A pass box between two clean rooms keeps its mains gear in a closed bay, opened from the rear room for repairs. This part seals the bay's cover.

- **Opening:** 404 x 180 mm with 5 mm corners, in a flat panel.
- **Cover:** 1.5 mm sheet, 450 x 226 mm with 8 mm corners, on the same centre. Nothing may show past its edge.
- **Screws:** twelve M4 on a rectangle of 426 x 202 mm, evenly spaced, five to each long side and three to each short side, corners included.
- **Gap:** a round spacer on each screw, 8 mm outside and 2 mm high, holds cover and panel apart. The seal must keep the spacers in place while the cover is off.
- **Sealing pressure:** about 25 kPa, so that the thin cover stays flat. The rooms differ by up to 50 Pa.
- **Surroundings:** 15 to 30 °C, wiped daily with 70% isopropyl alcohol.
- **Quantity:** 600 a year.

The seal has to work in a 2 mm gap with little force, so I use soft closed-cell EPDM foam, 3 mm thick when free. The spacers stop it at 2 mm, a squeeze of one third. Closed cells keep air and alcohol from soaking through.

The band is 21 mm wide and measures 448 x 224 mm outside. It stays 1 mm inside the cover's edge and 1 mm back from the opening, so no foam shows or hangs into the bay. Its area of about 25,900 mm² at 0.025 MPa pushes back with 650 N, or 54 N a screw.

The twelve holes are 7.7 mm. They grip the 8 mm spacers, which then come away with the cover. At least 6 mm of foam remains on either side of each hole.

A steel-rule die cuts outline and holes in one stroke. The frame is one piece, so there are no corner joints to leak. An adhesive back fixes it to the cover.

The part in CadQuery (millimetres):

```python
"""Cover gasket."""

import cadquery as cq

FOAM_T = 3
FOAM_INSET = 1
COVER_FOAM_W = 21
FOAM_HOLE = 7.7
COVER_R = 8
COVER = (450, 226)
COVER_SCREWS = (426, 202)
COVER_ROW = 5


def border(w, h, across, up):
    """Evenly spaced points round a rectangle, so many to a side with the corners."""
    return [(w * (i / (across - 1) - 0.5), h * (j / (up - 1) - 0.5)) for j in range(up) for i in range(across) if i in (0, across - 1) or j in (0, up - 1)]


COVER_HOLES = border(*COVER_SCREWS, COVER_ROW, 3)


def ring_plate(outer, inner, t, holes, hole, r):
    """Flat frame on z = 0."""
    opening = cq.Workplane("XY").rect(*inner).extrude(t).edges("|Z").fillet(r)
    return (
        cq.Workplane("XY")
        .rect(*outer)
        .extrude(t)
        .edges("|Z")
        .fillet(r)
        .cut(opening)
        .faces(">Z")
        .workplane(origin=(0, 0, t))
        .pushPoints(holes)
        .hole(hole)
    )


outer = [side - 2 * FOAM_INSET for side in COVER]
inner = [side - 2 * COVER_FOAM_W for side in outer]

result = ring_plate(outer, inner, FOAM_T, COVER_HOLES, FOAM_HOLE, COVER_R - FOAM_INSET)
```
